Thirty times a year a child's prosthetic left hand needs a shell over the remaining palm, 65 mm wide, 25 mm thick and ending 65 mm ahead of the wrist axis, with 6.5 mm of strap and foam under its roof. From that axis, on the centre line, it hinges outside two forearm arms whose outer faces are 30.5 mm off centre, on 6.6 mm pins with caps starting 37.3 mm out, and carries four fingers at 17 mm pitch on an axis 89 mm ahead and 1 mm below, plus a thumb that must close on the index finger's side; each digit has a 5 mm tongue of 7 mm radius and a stop lug reaching 10 mm above its axis. They turn on three 5.6 mm snap pins, 4 mm over flats: two of 33.1 mm, each put in from its own side through two fingers, and one of 17 mm for the thumb. Five 1 mm pull cords, 15 N each in a firm grip and 35 N on the thumb's alone in a pinch, must cross the wrist about 29 mm above its axis, five 1.5 mm elastics need anchors, and the strap, held by four thread-forming M3x8 screws, pulls down with 50 N.

The shell is resized for each child, so it is printed in PLA on its rim, with support under the roof and the thumb's knuckle. The wrist bearings are then drilled to 7 mm.

The cavity is 70 mm wide. Ears 6 mm thick start 31 mm off centre, 0.5 mm outside the arms. The back rises to 29.5 mm, so open channels carry the cords at the height they need, through a rear guide that also anchors the finger elastics.

Five lugs leave four slots 5.6 mm wide, 0.3 mm clear of each side of a tongue. A bar behind them stops the fingers when straight, with a groove under it for each elastic. A 5 mm slot in the middle lug catches the knuckle pins' tips and lets them be pushed out.

The thumb's knuckle is tilted 42° and swept 10°, to close on the index finger's side.

The strap's screw holes stand at 55° in the thick shoulders, where a straight driver reaches them through the open underside.

The model, in build123d:

```python
"""Palm."""

import functools
import math
from build123d import *

PIN_HOLE, WRIST_HOLE = 6, 7
PIN_PLAY, SIDE_PLAY, SWING_PLAY = 0.4, 0.3, 0.5  # on the diameter, beside a tongue, round its rim
PIN_FLATS, PIN_HEAD = 2, 2  # a pin is so much thinner, and its head so much wider, than its hole
HEAD_LENGTH = 1.6
BARB_LENGTH = 1.6
LEAD_IN = 0.4
BLEND = 1.5  # where the rear guide and the thumb's bridge rise from the shell
FINGER_PITCH = 17
JOINT_R = 7
TONGUE = 5
FORK = TONGUE + 2 * SIDE_PLAY
LUG_BACK = -1
CORD_D = 1
RIM = -8
KNUCKLE_Y, KNUCKLE_Z, KNUCKLE_HALF = 89, RIM + JOINT_R, 34
FINGER_X = [FINGER_PITCH * k for k in (1.5, 0.5, -0.5, -1.5)]
SLOT_BACK, BAR_BACK, BAR_TOP, BAR_R = -11.5, -5.5, 10.5, 4.5  # from a knuckle's axis
BAR_GROOVE, BAR_GROOVE_ROOF, BAR_GROOVE_SLOPE = 3, 9.2, 15  # the elastic's way under the stop bar: its width, its roof from the knuckle's axis, its rise toward the finger
PUSH_OUT_SLOT = 5
PALM_BACK = 13
PALM_ROWS = [(PALM_BACK, 37.5, 29, 2.5, 2.3), (23, 38, 29, 2.6, 2.3), (33, 38.7, 29.5, 2.9, 2.2), (43, 39.3, 29.5, 2.9, 2.2), (53, 39.3, 28.5, 2.7, 2.2),
             (63, 38.5, 25.5, 2.5, 2.3), (73, 36.5, 19, 2.7, 2.7), (83, 33.5, 8, 4, 4)]  # y, half width, top, fullness on the thumb's side and on the other
EAR_R, EAR_IN, EAR_OUT, EAR_ROOT = 8, 31, 37, 14
ROOM_HALF, ROOM_ROOF, ROOM_R, ROOM_BACK, ROOM_FRONT = 35, 17, 24, 18, 69  # the wearer's width, and 5 mm for strap and padding
WRIST_ARCH = (EAR_IN, 23.5, 21)
PALM_ROOM = [(10, *WRIST_ARCH), (EAR_ROOT, *WRIST_ARCH), (ROOM_BACK, ROOM_HALF, ROOM_ROOF, ROOM_R), (ROOM_FRONT, ROOM_HALF, ROOM_ROOF, ROOM_R),
             (73.5, 29, 11, 13)]  # y, half width, roof, radius
GUIDE_BACK, GUIDE_FRONT, GUIDE_LIP, GUIDE_ARCH = 11, 25, 23, (34, 34, 2.7, 2.4)  # its arch: half width, top, fullness on each side
GUIDE_X = [9.5 * k for k in (1, 0, -1, -2, 2)]  # index to little finger, then the thumb
CHANNEL_R, CHANNEL_DEPTH = 2, 1.6
THUMB_AT, THUMB_TILT, THUMB_SWEEP, THUMB_HALF = (48, 45, 4), 42, 10, 9.5
THUMB_PIN_LENGTH = 17  # its barbs lie deep in the rear lug, out of a finger's reach
THUMB_GUSSET = [(-4.5, THUMB_HALF, JOINT_R), (-17, 17, 20)]  # y, how far forward and how far down it reaches
THUMB_WAY = [(36.5, 40), (33.5, 39), (29, 37), (24.5, 34), (21, 30)]  # the thumb's channel, in plan
THUMB_BRIDGE, BRIDGE_SIZE = (29, 37), (7, 17, 3.8)
SPARE_HOLES, SPARE_SIDE_HOLE, SPARE_D = [(0, 53), (34.5, 24), (-34.5, 24)], (22, -3.5), 2.5  # x and y on the back; y and z low on each side
STRAP_SCREW_Y, STRAP_SCREW_RISE, STRAP_PILOT = (29, 54), 55, 6.6  # blind holes in the thick shoulders, so steep that a straight driver comes in through the open underside
M3_PILOT = 2.6
DIGITS = ["index", "middle", "ring", "little", "thumb"]
LOW = (Align.CENTER, Align.CENTER, Align.MIN)
HIGH = (Align.CENTER, Align.CENTER, Align.MAX)


def sin(degrees):
    return math.sin(math.radians(degrees))


def cos(degrees):
    return math.cos(math.radians(degrees))


def across(y):
    """The plane across the hand at y; its own axes are x and z, and it faces the elbow."""
    return Plane.XZ.offset(-y)


def arch(half, top, radius, bottom):
    """A section with upright sides and two round shoulders."""
    with BuildSketch(mode=Mode.PRIVATE) as section:
        with Locations((0, bottom)):
            Rectangle(2 * half, top - bottom, align=(Align.CENTER, Align.MIN))
        fillet(section.vertices().group_by(Axis.Y)[-1], radius)
    return section.sketch


def pin_seat(half, hole=PIN_HOLE, head=HEAD_LENGTH, barbs=BARB_LENGTH):
    """The room for a pin along x in lugs that reach to +-half: a hole whose flats key the pin, and oblong recesses for its head and barbs."""
    high = hole - PIN_FLATS + PIN_PLAY
    with BuildPart(mode=Mode.PRIVATE) as seat:
        with BuildSketch(Plane.YZ):
            Circle(hole / 2)
            Rectangle(hole, high, mode=Mode.INTERSECT)
        extrude(amount=half + 1, both=True)
        for side, depth in ((-1, head), (1, barbs)):
            if depth:
                with BuildSketch(Plane.YZ.offset(side * (half - depth))):
                    Rectangle(hole + PIN_HEAD + PIN_PLAY, high)
                extrude(amount=side * (depth + 1))
    return seat.part


def vault(half, top, *fullness):
    """A section of the palm: it rises upright from the rim and closes in an arch; fullness 2 is an ellipse, 4 nearly square."""
    right, left = ([Vector(side * half, RIM), *(Vector(side * half * cos(a) ** (2 / n), RIM / 2 + (top - RIM / 2) * sin(a) ** (2 / n)) for a in (8, 22, 38, 55, 73))]
                   for side, n in zip((1, -1), fullness))
    outline = [*right, Vector(0, top), *reversed(left)]
    with BuildSketch(mode=Mode.PRIVATE) as section:
        with BuildLine():
            add(Edge.make_spline(outline, parameters=list(range(len(outline)))))
            Line(outline[-1], outline[0])
        make_face()
    return section.sketch


@functools.cache
def palm_dome():
    """The palm's outer skin."""
    with BuildPart(mode=Mode.PRIVATE) as dome:
        for y, *sizes in PALM_ROWS:
            with BuildSketch(across(y)):
                add(vault(*sizes))
        loft()
    return dome.part


@functools.cache
def on_dome(x, y, lift=0.0):
    """The plane that touches the palm's skin at (x, y), lifted off it; its own y runs along the hand."""
    point, normal = max(palm_dome().find_intersection_points(Axis((x, y, 0), (0, 0, 1))), key=lambda hit: hit[0].Z)
    return Plane(point + normal * lift, x_dir=Vector(0, 1, 0).cross(normal), z_dir=normal)


THUMB_KNUCKLE = Pos(*THUMB_AT) * Rot(0, 0, -THUMB_SWEEP) * Rot(THUMB_TILT, 0, 0) * Rot(0, 0, -90)
KNUCKLE_LINE = Pos(0, KNUCKLE_Y, KNUCKLE_Z)
KNUCKLES = [KNUCKLE_LINE * Pos(x, 0, 0) for x in FINGER_X] + [THUMB_KNUCKLE]
SIDES = [Rot(0, 0, 0), Rot(0, 0, 180)]
STRAP_SEATS = [Pos(0, y, ROOM_ROOF - ROOM_R) * side * Pos(ROOM_HALF - ROOM_R, 0, 0) * Rot(0, -90 - STRAP_SCREW_RISE, 0) * Pos(0, 0, -ROOM_R)
               for side in SIDES for y in STRAP_SCREW_Y]


def guide_hole(digit):
    """Where a digit's cords enter the rear guide."""
    return on_dome(GUIDE_X[digit], GUIDE_FRONT).origin + Vector(0, 0, CHANNEL_R - CHANNEL_DEPTH)


@functools.cache
def channel(digit):
    """The middle line of a digit's channel, from the opening behind its knuckle to the rear guide."""
    start = (KNUCKLES[digit] * Pos(0, SLOT_BACK + CHANNEL_R + 1, BAR_TOP - 1)).position
    if DIGITS[digit] == "thumb":
        plan = THUMB_WAY
    else:
        first, last = Vector(FINGER_X[digit], KNUCKLE_Y + SLOT_BACK - 2), Vector(GUIDE_X[digit], GUIDE_FRONT + 2)
        plan = [tuple(first + (last - first) * k / 6)[:2] for k in range(6)]
    points = [start, *(on_dome(x, y, CHANNEL_R - CHANNEL_DEPTH).origin for x, y in plan), guide_hole(digit) - Vector(0, 1, 0)]
    return Edge.make_spline(points, [(points[1] - start).normalized(), Vector(0, -1, 0)], scale=False)


def knuckle_block(half, back):
    """Round-nosed lugs and the stop bar above them, about their own axis."""
    with BuildPart(mode=Mode.PRIVATE) as block:
        with BuildSketch(across(JOINT_R / 2)):
            add(arch(half, BAR_TOP, BAR_R, -JOINT_R))
        extrude(amount=JOINT_R / 2 - back)
        with BuildSketch(Plane.YZ):
            with Locations((LUG_BACK, 0)):
                Rectangle(2 * BAR_TOP, 4 * BAR_TOP, align=(Align.MIN, Align.CENTER))
        extrude(amount=half + 1, both=True, mode=Mode.SUBTRACT)
        with BuildSketch(Plane.YZ):
            Circle(JOINT_R)
            Rectangle(JOINT_R, JOINT_R, align=(Align.MAX, Align.MAX))
        extrude(amount=half, both=True)
    return block.part


def knuckle_slot():
    """The room for a first segment's tongue with the pull cord on its rim, and the opening behind the stop bar that its cords rise through."""
    reach, far = JOINT_R + SWING_PLAY, 20
    with BuildPart(mode=Mode.PRIVATE) as slot:
        with BuildSketch(Plane.YZ):
            Polygon((reach, -far), (reach, reach), (SLOT_BACK, reach), (-reach - CORD_D, -reach), (-reach - CORD_D, -far), align=None)
        extrude(amount=FORK / 2, both=True)
        with BuildSketch(Plane.XY.offset(reach)):
            with Locations((0, (SLOT_BACK + BAR_BACK) / 2)):
                RectangleRounded(FORK, BAR_BACK - SLOT_BACK, 1.5)
        extrude(amount=far - reach)
        with BuildSketch(Plane.XZ.rotated((BAR_GROOVE_SLOPE, 0, 0))):  # the elastic's groove under the bar, where it rides on the tongue's rim in a bent finger
            with Locations((0, BAR_GROOVE_ROOF - BAR_GROOVE / 2)):
                Circle(BAR_GROOVE / 2)
        extrude(amount=-BAR_BACK, both=True)
    return slot.part


with BuildPart() as palm:
    add(palm_dome())
    with BuildPart() as guide:  # rear guide, with its lip over the wrist
        with BuildSketch(across(GUIDE_FRONT)):
            add(vault(*GUIDE_ARCH))
        extrude(amount=GUIDE_FRONT - GUIDE_BACK)
        fillet(guide.edges().filter_by(GeomType.LINE, reverse=True), 1)
        with BuildSketch():
            for side in (1, -1):
                Polygon((side * (GUIDE_LIP - 3), GUIDE_BACK - 1), (side * GUIDE_LIP, PALM_BACK), (side * EAR_OUT, PALM_BACK), (side * EAR_OUT, 0), align=None)
        extrude(amount=2 * GUIDE_ARCH[1], both=True, mode=Mode.SUBTRACT)
    fillet(palm.edges(Select.NEW).filter_by(lambda e: e.center().Y > PALM_BACK + 1), BLEND)
    with BuildPart() as bridge:  # the thumb's elastic is tied round this bridge
        with BuildSketch(on_dome(*THUMB_BRIDGE, -3)):
            SlotOverall(BRIDGE_SIZE[1], BRIDGE_SIZE[0], rotation=90)
        extrude(amount=BRIDGE_SIZE[2] + 3)
        fillet(bridge.edges(Select.LAST).group_by(Axis(on_dome(*THUMB_BRIDGE).location))[-1], 3)
    fillet(palm.edges(Select.NEW), BLEND)
    with Locations(KNUCKLE_LINE):
        add(knuckle_block(KNUCKLE_HALF, SLOT_BACK - 2))
    with Locations(THUMB_KNUCKLE):
        add(knuckle_block(THUMB_HALF, 2 * SLOT_BACK))
    for y, forward, down in THUMB_GUSSET:  # the thumb's front lug flares into the shell
        with BuildSketch(Plane(THUMB_KNUCKLE * across(y).location)):
            Polygon((-forward, -down), (-JOINT_R, -down), (-JOINT_R, 6), (-forward, 6), align=None)
    loft()
    with BuildPart(mode=Mode.SUBTRACT):  # room for the wearer's palm
        for y, half, roof, radius in PALM_ROOM:
            with BuildSketch(across(y)):
                add(arch(half, roof, radius, 2 * RIM))
        loft(ruled=True)
    chamfer(palm.edges(Select.NEW), 0.5)  # no sharp edge toward the skin
    with BuildSketch(Plane.YZ.offset(EAR_IN), Plane.YZ.offset(-EAR_OUT)):  # ears, with the wrist's bearings
        Circle(EAR_R)
        Polygon((0, RIM), (EAR_ROOT, RIM), (EAR_ROOT, EAR_R), (0, EAR_R), align=None)
        Circle(WRIST_HOLE / 2, mode=Mode.SUBTRACT)
    extrude(amount=EAR_OUT - EAR_IN)
    chamfer([e for e in palm.edges().filter_by(GeomType.CIRCLE) if abs(e.radius - WRIST_HOLE / 2) < 0.01 and e.center().Y < EAR_R], LEAD_IN)
    with Locations(*KNUCKLES):
        add(knuckle_slot(), mode=Mode.SUBTRACT)
    with Locations(KNUCKLE_LINE):
        add(pin_seat(KNUCKLE_HALF), mode=Mode.SUBTRACT)
        with Locations((0, 0, 3.5)):  # the knuckle pins snap into this slot, and are pushed out from it
            Box(PUSH_OUT_SLOT, 9, 2 * JOINT_R, align=HIGH, mode=Mode.SUBTRACT)
        with Locations(*((side * FINGER_PITCH, (SLOT_BACK + BAR_BACK) / 2, BAR_TOP - 2) for side in (1, -1))):  # to tie two elastics together instead
            Box(FINGER_PITCH, 4, 10, align=LOW, mode=Mode.SUBTRACT)
    with Locations(THUMB_KNUCKLE):
        add(pin_seat(THUMB_HALF, barbs=2 * THUMB_HALF - THUMB_PIN_LENGTH + BARB_LENGTH), mode=Mode.SUBTRACT)
    for digit in range(len(DIGITS)):  # channels, and their holes through the guide
        line = channel(digit)
        with BuildSketch(Plane(line @ 0, z_dir=line % 0)):
            Circle(CHANNEL_R)
        sweep(path=Wire([line, Edge.make_line(line @ 1, line @ 1 - Vector(0, GUIDE_FRONT - GUIDE_BACK, 0))]), mode=Mode.SUBTRACT)
    with Locations(*(on_dome(x, y) for x, y in SPARE_HOLES)):  # for other ways of strapping
        Cylinder(SPARE_D / 2, 30, mode=Mode.SUBTRACT)
    with BuildSketch(Plane.YZ):
        with Locations(SPARE_SIDE_HOLE):
            Circle(SPARE_D / 2)
    extrude(amount=EAR_OUT + 5, both=True, mode=Mode.SUBTRACT)
    with Locations(*(seat * Pos(0, 0, LEAD_IN) for seat in STRAP_SEATS)):  # pilot holes for the strap screws
        CounterSinkHole(M3_PILOT / 2, M3_PILOT / 2 + 2 * LEAD_IN, STRAP_PILOT + LEAD_IN, 90)

result = palm.part
```
